Under a circuit board in a steel tray, solder tails and clips must not touch the floor if the board bows or a loose part gets in. Please design the layer that prevents it. The supply is 12 V.

Datum: module centreline x = 0, y rearward from the face. Cover at least x = −80 to 80 and y = 60 to 255. The lowest part under the board hangs 0.75 mm above the floor and must stay clear of the layer. An ejector plate lies on the floor as far back as y = 55.

Board supports, 4.2 mm in diameter, stand on the floor at (−60, 129), (18, 205) and (−76, 205). Others stand at (93, 129) and in rows at y = 45 and y = 269.5. Air reaches about 55 °C, and the material must resist flame. 2,000 a year.

A film stuck to the floor does this in the least height. Polycarbonate 0.25 mm thick, in a flame-rated grade, leaves 0.5 mm below the lowest part.

The sheet is 172 x 206 mm, from x = −86 to 86 and y = 57 to 263. It starts 2 mm behind the ejector plate and ends before the rear row of supports, so only the three supports within it need holes. Those are 8 mm in diameter, 1.9 mm clear all round a support, so the film can be laid by hand without riding up on one.

It is cut with a steel-rule die. The corners are rounded to 3 mm so that they lift less easily, and the narrowest strip, between a hole and the edge, is 6 mm.

CAD program (OpenSCAD, mm):

```openscad
// Insulator.

$fn = 96;

POSTS = [[-60, 129], [93, 129]];
HOOD_X = [-33.3, 84.9];
HOOD_SCREWS = [[HOOD_X[0] - 5, 269.5], [HOOD_X[1] + 5, 269.5]];
BOARD_SCREWS = [[80, 45], [5, 45], [-40, 45], [-88, 45], [18, 205], [-89, 269.5]];
FLASH_SCREW = [-76, 205];
STANDOFFS = concat(BOARD_SCREWS, [FLASH_SCREW], HOOD_SCREWS, POSTS);
FILM_T = 0.25;

module holes() {
    for (p = STANDOFFS)
        translate(p) circle(r = 4);
}

module film() {
    linear_extrude(FILM_T)
        difference() {
            translate([0, 160])
                offset(r = 3) offset(delta = -3)
                    square([172, 206], center = true);
            holes();
        }
}

film();
```
